A motor's angle sensor has to be turned by hand to its zero, then locked there for good.

- Sensor: a 37 mm cylinder in a close bore. Its end rim, from 32 to 37 mm across, stands 0.4 mm out of the bore's end face. Leads and a turning rotor occupy everything inside 32 mm.
- Fixing: three M4 threads in that end face, on a 47 mm circle, at 90, 210 and 330 degrees.
- Neighbours: two brackets stand 27 mm from the axis, at 30 and 150 degrees.
- It should press with at least 200 N in total, hot or cold, though aluminium and steel grow differently.
- Vibration from a robot arm.
- 3,000 a year.

A stiff plate would lose its force as the metals grow apart, so the clamp is itself the spring: a flat ring of hard-rolled 301, 0.8 mm thick. Laser cutting gives the whole shape, and no bend is needed.

Three tongues, 8 mm wide, sit midway between the screws. The sensor's rim lifts them by 0.4 mm and the ring bends from screw to screw. The force is estimated at 270 N with 790 MPa in the steel, still to be tested.

The tongues end 16.3 mm from the axis. They rest on the rim and stay clear of the leads inside it.

The 57 mm outside is cut by three flats, 26.5 mm from the axis, which pass the brackets by 0.5 mm. With the screws loose, the sensor turns freely under the tongues.

CAD program (build123d, mm):

```python
"""Resolver clamp. Drawn flat: the resolver's rim lifts the three tongues by 0.4 mm, and the ring bends between its screws."""

import math
from build123d import *

CLEAR = {4: 4.5, 5: 5.5, 6: 6.6}  # clearance holes, ISO 273
CAM_CIRCLE, CAM_D, CAM_FLAT, CAM_BORE, CAM_T = 47, 57, 26.5, 39, 0.8  # the clamp, a spring ring that presses with 270 N at 790 MPa; its flats pass the plug brackets
TONGUE_W, TONGUE_TIP, TONGUE_R = 8, 16.3, 1


def polar(radius, angle):
    return radius * math.cos(math.radians(angle)), radius * math.sin(math.radians(angle))


def turned(point, angle):
    c, s = polar(1, angle)
    return point[0] * c - point[1] * s, point[0] * s + point[1] * c, *point[2:]


def circle_of(diameter, count, start):
    return [polar(diameter / 2, start + k * 360 / count) for k in range(count)]


def outline(corners, z=0):
    """A sketch through corners (x, y, radius), across the axis at z."""
    with BuildSketch(Plane.XY.offset(z)) as sketch:
        with BuildLine():
            FilletPolyline(*[c[:2] for c in corners], radius=[c[2] for c in corners], close=True)
        make_face()
    return sketch.sketch


def oblong(x0, y0, x1, y1, radius):
    return [(x0, y0, radius), (x1, y0, radius), (x1, y1, radius), (x0, y1, radius)]


def disc(diameter, z=0, at=((0, 0),)):
    with BuildSketch(Plane.XY.offset(z)) as sketch:
        with Locations(*at):
            Circle(diameter / 2)
    return sketch.sketch


def ring(inside, outside, z=0):
    with BuildSketch(Plane.XY.offset(z)) as sketch:
        Circle(outside / 2)
        Circle(inside / 2, mode=Mode.SUBTRACT)
    return sketch.sketch


CAM_HOLES = circle_of(CAM_CIRCLE, 3, 90)
TONGUE_ANGLES = (30, 150, 270)  # midway between the screws

with BuildPart() as clamp:
    with BuildSketch() as plan:
        add(ring(CAM_BORE, CAM_D))
        for angle in TONGUE_ANGLES:
            add(outline([turned(c, angle) for c in oblong(TONGUE_TIP, -TONGUE_W / 2, CAM_CIRCLE / 2, TONGUE_W / 2, 0)]))
        fillet([v for v in plan.vertices() if abs(math.hypot(v.X, v.Y) - CAM_BORE / 2) < 0.01 and v.Y or math.hypot(v.X, v.Y) < CAM_BORE / 2 - 1], TONGUE_R)
        RegularPolygon(CAM_FLAT, 3, major_radius=False, rotation=90, mode=Mode.INTERSECT)
        add(disc(CLEAR[4], 0, CAM_HOLES), mode=Mode.SUBTRACT)
    extrude(amount=CAM_T)

result = clamp.part
```
